A depth camera looks out of a robot's chest from a close-fitting pocket in a printed plastic insert. This part keeps it there.

- Camera: 60 × 20 mm seen from behind, 40 g. Its back has two M3 threads, 5 mm deep, 20 mm either side of the centre.
- Insert: two M3 threaded inserts, 36 mm either side of the same centre and on the same line. Their faces are level with the camera's back.
- A battery lies behind, so nothing, screw heads included, may reach more than 7 mm back from the camera.
- The camera's cable plugs into one end, 8 mm or more in front of its back, and must stay free.
- Loads are the camera's weight and the shocks of walking.
- 100 a year, indoors, out of sight.

All four threads lie on one line and in one plane, so a flat strip is enough. It is laser-cut from 2 mm 5052 sheet with no bends.

The strip is 82 mm long and 10 mm wide, with round ends. That gives each outer hole 3.3 mm of metal round it and covers the camera's back only along its middle. The four holes are 3.4 mm, which lets the M3 screws find both the camera and the plastic insert, whose spacing is less exact.

At 2 mm thick, an M3 × 6 screw reaches 4 mm into the camera's 5 mm threads and does not bottom. With a 3 mm cap head the whole stands 5 mm behind the camera, inside the 7 mm allowed. A 40 g camera loads the strip so little that the screws, not strength, set its size.

CAD program (CadQuery, mm):

```python
"""Camera strap."""

import cadquery as cq

CLEAR = {2: 2.4, 2.5: 2.9, 3: 3.4, 4: 4.5, 5: 5.5, 6: 6.6, 8: 9, 10: 11}
CAMERA_SCREWS = ((-20, 0), (20, 0))
STRAP_T = 2
STRAP_SCREWS = ((-36, 0), (36, 0))

strap = (
    cq.Workplane("XY")
    .slot2D(STRAP_SCREWS[1][0] - STRAP_SCREWS[0][0] + 2 * 5, 2 * 5)
    .extrude(STRAP_T)
    .cut(
        cq.Workplane("XY")
        .pushPoints([*CAMERA_SCREWS, *STRAP_SCREWS])
        .circle(CLEAR[3] / 2)
        .extrude(STRAP_T)
    )
)

result = strap
```
